Each free wheel of a tracked robot is a pair of equal discs, held 17 mm apart. Design the disc.

- Its axis runs 19 mm above the faces of the track links on which it rolls.
- Centre: a flanged ball bearing, 7 mm outside diameter and 2.5 mm wide, with a flange of 8.2 x 0.6 mm on the disc's outer face. The bearing must not turn in the disc.
- Three M3 posts on a radius of 8 mm join the pair, with screw heads 5.5 mm across outside.
- The links' guide horns, 4.8 mm high, rub on the inner face near the rim.
- Load: up to 33 N a disc, from a stalled drive.
- The whole robot should stay light.
- Needed: 40,000 a year.

At 40,000 a year a flat disc pays for a die, so it is pierced and blanked from 2 mm aluminium 5052-H32, 38 mm across. Two millimetres also suits the bearing, whose body reaches 1.9 mm past its flange.

A punched hole is too rough to seat a bearing, so this one is reamed to 6.99 mm for a light press on the 7 mm ring. A chamfer to 7.5 mm on the flange side leads the ring in.

The post holes are 3.2 mm. That play lets the two bearings line up on the axle before the screws are tightened.

Three curved slots, 5 mm wide, take out about 1.2 g a disc, or 24 g over the robot's twenty. They leave spokes 7.2 mm wide at the posts, and a rim 5 mm deep for the guide horns to rub on.

The part in FreeCAD (millimetres):

```python
"""Wheel disc."""

import math

import FreeCAD as App
import Part
from FreeCAD import Vector

SHEET = 2
WHEEL_D = 38
WHEEL_POST_R = 8
WHEEL_SLOT = (11.5, 5, 56)  # radius, width, degrees between the centres of its ends
POST_HOLE = 3.2
BEARING_SEAT, BEARING_LEAD_IN = 6.99, 7.5  # light press for the outer ring, which its flange and the axle keep in


def polar(radius, angle):
    """The point at a radius and an angle in degrees."""
    a = math.radians(angle)
    return Vector(radius * math.cos(a), radius * math.sin(a), 0)


def curved_slot(radius, width, span, middle):
    """A curved slot with round ends, as a solid through the sheet."""
    start, end = middle - span / 2, middle + span / 2
    inner, outer = radius - width / 2, radius + width / 2
    edges = [
        Part.Arc(polar(outer, start), polar(outer, middle), polar(outer, end)).toShape(),
        Part.Arc(polar(outer, end), polar(radius, end) + polar(width / 2, end + 90), polar(inner, end)).toShape(),
        Part.Arc(polar(inner, end), polar(inner, middle), polar(inner, start)).toShape(),
        Part.Arc(polar(inner, start), polar(radius, start) + polar(width / 2, start - 90), polar(outer, start)).toShape(),
    ]
    return Part.Face(Part.Wire(edges)).extrude(Vector(0, 0, SHEET))


def cut_spokes(shape, post_r, slot):
    """Cuts three post holes, and three curved slots between them, out of the shape."""
    radius, width, span = slot
    for angle in (0, 120, 240):
        shape = shape.cut(Part.makeCylinder(POST_HOLE / 2, SHEET, polar(post_r, angle)))
        shape = shape.cut(curved_slot(radius, width, span, angle + 60))
    return shape


disc = Part.makeCylinder(WHEEL_D / 2, SHEET)
disc = cut_spokes(disc, WHEEL_POST_R, WHEEL_SLOT)

lead_in = (BEARING_LEAD_IN - BEARING_SEAT) / 2
disc = disc.cut(Part.makeCylinder(BEARING_SEAT / 2, SHEET))
disc = disc.cut(Part.makeCone(BEARING_SEAT / 2, BEARING_LEAD_IN / 2, lead_in, Vector(0, 0, SHEET - lead_in)))

result = disc
Part.show(result)
```
